Two spacers a pump, 800 a year: each keeps the motor's steel core apart from the core of a magnet bearing, one above the motor and one below. All stand in an aluminium column with a 98 mm bore.

Measured from the motor core's end face:
- The motor's winding stands out 12 mm, up to 80 mm diameter.
- The magnet's coils reach back 5 mm from their own core towards the motor. Keep at least 1 mm between coils and winding.
- The motor core has four 4 mm holes for wires, centred 43.5 mm from the axis. They must stay open, with a way past the winding.
- Both cores offer a flat face out to the column's bore.
- There is room for 20 mm between the cores at most, because the shaft inside should stay short.

The spacer carries only the weight of the parts above until the cores grip the column. It sits in vacuum with dry nitrogen, at up to 95 °C.

The length follows from what stands between the cores: 12 mm of winding and 5 mm of coil make 17 mm. At 18.5 mm the ring leaves 1.5 mm between them and stays inside the 20 mm allowed.

The wire holes reach out to 43.5 + 2 = 45.5 mm from the axis. A bore radius of 46 mm keeps the ring off them and leaves a 6 mm channel round the winding for the wires. The wall is then 3 mm, ample for the weight of the parts above.

Outside it measures 97.95 mm, so it slides into the column with 0.025 mm all round for epoxy. 6061-T6 grows with the aluminium column, which spares the bond when the pump warms up.

It is turned from tube, with 0.5 mm chamfers on all edges. With no features on either end, it fits either way up and serves both places.

The model, in build123d:

```python
"""Long ring."""

from math import dist, radians, tan
from build123d import *

EDGE = 0.5  # chamfer on turned edges
SLIP = 0.025  # radial play of bonded seats
REGISTER = 0.01  # radial play of the registers between sensors and touchdown bearings
SHRINK = 0.03  # radial interference of the rings on the shaft; seats and bores are ground
TOP_Z, FLANGE_R, FLANGE_T, INLET_R = 411.5, 167.5, 16, 130.5
BARREL_R, NECK_Z, BORE_R, WELD_SEAT, WELD_VEE = 149, 372, 142.5, 2, 3
NECK_R, NECK_BORE_R, SHOULDER_Z = 143, 138.5, 370
JOINT_Z, FOOT_T = 155, 16  # the foot seats on the base; its screws are A4-80, at 9 Nm
FLANGE_Z = TOP_Z - FLANGE_T
BARREL_Z, STACK_TOP_Z = JOINT_Z + FOOT_T - WELD_SEAT, FLANGE_Z + WELD_SEAT
ROTOR_Z = 248
DISC_Z = 258
DISC_R = 109
SKIRT_R = 108
BELL_Z = 305.5
CROWN_R = 46
HUB_Z = 322
PILOT_R = 14
PILOT_SEAT = 8
SLEEVE_Z, SLEEVE_R, SLEEVE_T = 173, 106.5, 2  # glass fibre grows more than the rotor, so it sits inside the skirt and speed presses it home
LOW_ROW, MID_ROW, SECOND_ROW, FIRST_ROW = (6, 81.5, 32), (6, 81.5, 40), (8.5, 62.5, 40), (8.5, 60, 40)
STATOR_Z = [266.5, 282.5, 298.5, 314.5, 333.5, 358]
STATOR_ROWS = [LOW_ROW, LOW_ROW, MID_ROW, MID_ROW, SECOND_ROW, FIRST_ROW]
SHROUD_R, RIM_R, STACK_R, STEP, RIM_PLAY = 131, 138, 142, 2, 0.05
SPACER_Z = [z + row[0] for z, row in zip(STATOR_Z, STATOR_ROWS)]
STACK_RING, STACK_GAP, STACK_REBATE = (266, 4), 0.5, 2.7  # an O-ring presses the stack down with about 4 kN and takes up its growth
SPACER_H = [top - z for z, top in zip(SPACER_Z, STATOR_Z[1:] + [STACK_TOP_Z - STACK_GAP])]
DRAG_Z, DRAG_H, DRAG_GAP = 163, 99, 1.1  # at full speed the sleeve grows 0.6 and leaves a gap of 0.5
DRAG_R = SLEEVE_R + DRAG_GAP
BASE_Z, BASE_R = 93, 160
SPIGOT_Z, SPIGOT_R, SPIGOT_BORE_R = 168, BORE_R - 0.1, 133
GLAND_Z = 159
GLAND_W = 4
GLAND_R = BORE_R - 2.3
CHANNEL_Z = 147
BOSS_Z = 158
BOSS_R = 65
LIP_R = 21
RELIEF_Z, RELIEF_R, WELL_Z, WELL_R = 104, 125, 109.3, 66
COVER_Z = 88
COVER_T = 8
COVER_R = 150
EXHAUST_END = 181
EXHAUST_FLAT = 157.5
KF_R, KF_RIM, KF_RECESS_R, KF_RECESS, KF_TAPER, KF_TUBE_R, KF_BORE_R = 27.5, 3, 20.6, 2.5, 15, 22, 19
STUB_L = EXHAUST_END - EXHAUST_FLAT
STUB_PLATE = 54
STUB_T = 5
COLUMN_R, COLUMN_BORE_R, COLUMN_FOOT_R, COLUMN_FOOT_Z, ROOM_Z, BELL_GAP = 65, 49, 78, 180, 162, 2.5
UPPER_BEARING, UPPER_BEARING_Z = (60, 85, 13), 304
LOWER_BEARING, LOWER_BEARING_Z = (25, 47, 12), 130
CAP_Z, CAP_TOP_Z, CAP_SEAT_R, CAP_LIP_R, CAP_ROOM = 300, HUB_Z - BELL_GAP, 52, 39.5, 0.7  # room for the scatter in height of the laminated cores
CAP_LIP_Z = UPPER_BEARING_Z + UPPER_BEARING[2] + CAP_ROOM
RETAINER_H, SENSOR_H, SHORT_RING, LONG_RING, UPPER_H, MOTOR_H, LOWER_H = 8, 8, 6, 18.5, 22, 32, 14
RETAINER_Z = UPPER_BEARING_Z - RETAINER_H
UPPER_Z = RETAINER_Z - SENSOR_H - SHORT_RING - UPPER_H
MOTOR_Z = UPPER_Z - LONG_RING - MOTOR_H
LOWER_Z = MOTOR_Z - LONG_RING - LOWER_H
RING_R = COLUMN_BORE_R - SLIP
RING_BORE_R = 46
TOUCH, TOUCH_AXIAL, THRUST_GAP = 0.15, 0.2, 0.5  # play in the touchdown bearings; magnetic gap
JOURNAL_R, SHAFT_R, MAGNET_R, TARGET_H, OVERHANG = UPPER_BEARING[0] / 2 - TOUCH, 23, 25.5, 14, 1
SHAFT_SLEEVE_H = LONG_RING - OVERHANG
HEAD_Z = UPPER_Z + UPPER_H + OVERHANG + TARGET_H
SHAFT_Z = 109
COLLAR_R = 15
SEAT_R = 9
NUT_D = 16
THRUST_Z, THRUST_T, THRUST_R = 118.5, 5, 41
PAIR_TOP_Z = LOWER_BEARING_Z + 2 * LOWER_BEARING[2]
YOKE_GAP = 0.3  # the yokes stand clear of the base, so their screws clamp the lower bearings against its lip
YOKE_R, YOKE_BORE_R, YOKE_NECK_R, YOKE_TOP_Z, YOKE_Z, YOKE_FLANGE_R, YOKE_FLANGE_T = 45, 20, 28, 144, 104, 55, 5
LOWER_POLE_Z, UPPER_POLE_Z = THRUST_Z - THRUST_GAP, THRUST_Z + THRUST_T + THRUST_GAP
CARRIER_R = 30
CARRIER_T = 4
CARRIER_BOSS = 3


def lowered(z, *points):
    return [(p[0], p[1] - z, *p[2:]) for p in points]


def ring(bore, outside, height):
    return [(bore, 0), (outside, 0), (outside, height), (bore, height)]


def spacer_section(row):
    """The skirt goes round the stator's rim and centres on the step of the ring below."""
    height, skirt = SPACER_H[row], STATOR_ROWS[row][0] + STEP
    return [(SHROUD_R, 0), (RIM_R + RIM_PLAY, 0), (RIM_R + RIM_PLAY, -skirt), (STACK_R, -skirt), (STACK_R, height - STEP - EDGE),
            (RIM_R, height - STEP - EDGE), (RIM_R, height), (SHROUD_R, height)]


def top_spacer_section():
    """It steps in under the casing's neck, and has a rebate for the O-ring."""
    height, rebate = SPACER_H[-1], STACK_RING[0] / 2
    return spacer_section(-1)[:4] + [(STACK_R, 0), (RIM_R, SHOULDER_Z - STACK_GAP - SPACER_Z[-1]), (RIM_R, height - STACK_REBATE), (rebate, height - STACK_REBATE), (rebate, height), (SHROUD_R, height)]


KF_BACK = STUB_L - KF_RIM - (KF_R - KF_TUBE_R) * tan(radians(KF_TAPER))
SECTION = {
    "inlet_flange": [(INLET_R, WELD_SEAT), (NECK_R + SLIP, WELD_SEAT), (NECK_R + SLIP, 0), (FLANGE_R, 0, 1), (FLANGE_R, FLANGE_T, 1), (INLET_R, FLANGE_T)],
    "barrel": lowered(BARREL_Z, (BORE_R, BARREL_Z, 1.5 * WELD_VEE), (BARREL_R, BARREL_Z), (BARREL_R, NECK_Z), (NECK_R, NECK_Z + 2), (NECK_R, STACK_TOP_Z),
                      (NECK_BORE_R, STACK_TOP_Z, WELD_VEE), (NECK_BORE_R, SHOULDER_Z, 0), (BORE_R, SHOULDER_Z)),
    "foot_flange": [(BORE_R + 1, 0), (BASE_R, 0), (BASE_R, FOOT_T), (BARREL_R + SLIP, FOOT_T, 0.3), (BARREL_R + SLIP, FOOT_T - WELD_SEAT),
                    (BORE_R, FOOT_T - WELD_SEAT, WELD_VEE / 2), (BORE_R, 2.5)],
    "drag_sleeve": ring(SLEEVE_R - SLEEVE_T, SLEEVE_R, DISC_Z - SLEEVE_Z),
    "drag_stator": lowered(DRAG_Z, (DRAG_R, DRAG_Z, 0), (SPIGOT_BORE_R - 2 * SLIP, DRAG_Z), (SPIGOT_BORE_R - 2 * SLIP, SPIGOT_Z), (STACK_R, SPIGOT_Z),
                           (STACK_R, STATOR_Z[0] - STEP - EDGE), (RIM_R, STATOR_Z[0] - STEP - EDGE), (RIM_R, STATOR_Z[0]), (SHROUD_R, STATOR_Z[0]),
                           (SHROUD_R - 8, DRAG_Z + DRAG_H), (DISC_R + DRAG_GAP, DRAG_Z + DRAG_H, 0), (SKIRT_R + DRAG_GAP, ROTOR_Z - 2), (DRAG_R, ROTOR_Z - 4)),
    "base": lowered(BASE_Z, (COVER_R + EDGE, BASE_Z), (BASE_R, BASE_Z), (BASE_R, JOINT_Z), (SPIGOT_R, JOINT_Z), (SPIGOT_R, GLAND_Z, 0), (GLAND_R, GLAND_Z),
                    (GLAND_R, GLAND_Z + GLAND_W), (SPIGOT_R, GLAND_Z + GLAND_W, 0), (SPIGOT_R, SPIGOT_Z), (SPIGOT_BORE_R, SPIGOT_Z), (SPIGOT_BORE_R, BOSS_Z),
                    (LIP_R, BOSS_Z), (LIP_R, PAIR_TOP_Z), (YOKE_NECK_R + EDGE, PAIR_TOP_Z), (YOKE_NECK_R + EDGE, YOKE_TOP_Z + YOKE_GAP), (YOKE_R, YOKE_TOP_Z + YOKE_GAP),
                    (YOKE_R, WELL_Z), (WELL_R, WELL_Z), (WELL_R, RELIEF_Z), (RELIEF_R, RELIEF_Z), (RELIEF_R, COVER_Z + COVER_T), (COVER_R + EDGE, COVER_Z + COVER_T)),
    "column": lowered(CHANNEL_Z, (BOSS_R + REGISTER, CHANNEL_Z), (COLUMN_FOOT_R, CHANNEL_Z), (COLUMN_FOOT_R, COLUMN_FOOT_Z), (COLUMN_R, COLUMN_FOOT_Z), (COLUMN_R, CAP_Z),
                      (CAP_SEAT_R - REGISTER, CAP_Z), (CAP_SEAT_R - REGISTER, CAP_Z + 3), (COLUMN_BORE_R, CAP_Z + 3), (COLUMN_BORE_R, LOWER_Z), (RING_BORE_R, LOWER_Z),
                      (RING_BORE_R, LOWER_Z - SHORT_RING), (COLUMN_BORE_R, LOWER_Z - SHORT_RING), (COLUMN_BORE_R, ROOM_Z), (BOSS_R + REGISTER, ROOM_Z)),
    "bearing_cap": lowered(CAP_Z, (CAP_SEAT_R, CAP_Z), (COLUMN_R, CAP_Z), (COLUMN_R, BELL_Z - 2), (CROWN_R - 1, CAP_TOP_Z), (CAP_LIP_R, CAP_TOP_Z), (CAP_LIP_R, CAP_LIP_Z),
                           (UPPER_BEARING[1] / 2, CAP_LIP_Z), (UPPER_BEARING[1] / 2, UPPER_BEARING_Z + CAP_ROOM), (CAP_SEAT_R, UPPER_BEARING_Z + CAP_ROOM)),
    "shaft": lowered(SHAFT_Z, (0, SHAFT_Z), (NUT_D / 2, SHAFT_Z, 1), (NUT_D / 2, THRUST_Z + 3), (SEAT_R - 0.01, THRUST_Z + 3, 0.3), (SEAT_R - 0.01, LOWER_BEARING_Z - TOUCH_AXIAL),
                     (LOWER_BEARING[0] / 2 - TOUCH, LOWER_BEARING_Z - TOUCH_AXIAL), (LOWER_BEARING[0] / 2 - TOUCH, PAIR_TOP_Z + TOUCH_AXIAL),
                     (COLLAR_R, PAIR_TOP_Z + TOUCH_AXIAL), (COLLAR_R, ROOM_Z - 1), (SHAFT_R, ROOM_Z - 1, 1), (SHAFT_R, HEAD_Z), (JOURNAL_R, HEAD_Z), (JOURNAL_R, HUB_Z),
                     (PILOT_R, HUB_Z), (PILOT_R, HUB_Z - PILOT_SEAT), (0, HUB_Z - PILOT_SEAT)),
    "target_ring": ring(SHAFT_R - SHRINK, JOURNAL_R, TARGET_H),
    "shaft_sleeve": ring(SHAFT_R - SHRINK, JOURNAL_R, SHAFT_SLEEVE_H),
    "magnet_jacket": ring(MAGNET_R - SHRINK, JOURNAL_R, MOTOR_H),
    "thrust_disc": lowered(THRUST_Z, (SEAT_R, THRUST_Z), (THRUST_R, THRUST_Z), (THRUST_R, THRUST_Z + THRUST_T), (COLLAR_R, THRUST_Z + THRUST_T),
                           (COLLAR_R, LOWER_BEARING_Z - TOUCH_AXIAL), (SEAT_R, LOWER_BEARING_Z - TOUCH_AXIAL)),
    "target_nut": ring(NUT_D / 2, COLLAR_R, THRUST_Z - SHAFT_Z),
    "upper_yoke": lowered(UPPER_POLE_Z, (YOKE_BORE_R, UPPER_POLE_Z), (YOKE_R - REGISTER, UPPER_POLE_Z), (YOKE_R - REGISTER, YOKE_TOP_Z), (YOKE_NECK_R, YOKE_TOP_Z),
                          (YOKE_NECK_R, PAIR_TOP_Z - EDGE), (LOWER_BEARING[1] / 2, PAIR_TOP_Z - EDGE), (LOWER_BEARING[1] / 2, LOWER_BEARING_Z), (YOKE_BORE_R, LOWER_BEARING_Z)),
    "lower_yoke": [(YOKE_BORE_R, 0), (YOKE_FLANGE_R, 0), (YOKE_FLANGE_R, YOKE_FLANGE_T), (YOKE_R - 2 * SLIP, YOKE_FLANGE_T), (YOKE_R - 2 * SLIP, LOWER_POLE_Z - YOKE_Z),
                   (YOKE_BORE_R, LOWER_POLE_Z - YOKE_Z)],
    "yoke_spacer": ring(THRUST_R + 1, YOKE_R - 2 * SLIP, UPPER_POLE_Z - LOWER_POLE_Z),
    "sensor_carrier": [(0, 0), (CARRIER_R, 0), (CARRIER_R, CARRIER_T), (YOKE_BORE_R - SLIP, CARRIER_T), (YOKE_BORE_R - SLIP, CARRIER_T + CARRIER_BOSS), (0, CARRIER_T + CARRIER_BOSS)],
    "bearing_retainer": ring(CAP_LIP_R, RING_R, RETAINER_H),
    "short_ring": ring(RING_BORE_R, RING_R, SHORT_RING),
    "long_ring": ring(RING_BORE_R, RING_R, LONG_RING),
    "exhaust_stub": [(KF_BORE_R, 0), (STUB_PLATE * 0.7, 0, 0), (STUB_PLATE * 0.7, STUB_T, 0), (KF_TUBE_R, STUB_T), (KF_TUBE_R, KF_BACK), (KF_R, STUB_L - KF_RIM),
                     (KF_R, STUB_L, 0.2), (KF_RECESS_R, STUB_L, 0.2), (KF_RECESS_R, STUB_L - KF_RECESS), (KF_BORE_R, STUB_L - KF_RECESS)],
    "low_spacer": spacer_section(0), "vented_spacer": spacer_section(3), "high_spacer": spacer_section(4), "top_spacer": top_spacer_section(),
}


def chamfered(section):
    """The section's points, with its square outer corners broken."""
    points = []
    for a, b, c in zip(section[-1:] + section[:-1], section, section[1:] + section[:1]):
        back, on = [[(p[k] - b[k]) / dist(p[:2], b[:2]) for k in (0, 1)] for p in (a, c)]
        square = b[0] > 0 and on[0] * back[1] - on[1] * back[0] > 0.999
        size = b[2] if len(b) > 2 else EDGE * square
        points += [(b[0] + size * way[0], b[1] + size * way[1]) for way in (back, on)] if size else [b[:2]]
    return points


section = SECTION["long_ring"]

with BuildPart() as piece:
    with BuildSketch(Plane.XZ):
        Polygon(*chamfered(section), align=None)
    revolve(axis=Axis.Z)

result = piece.part
```
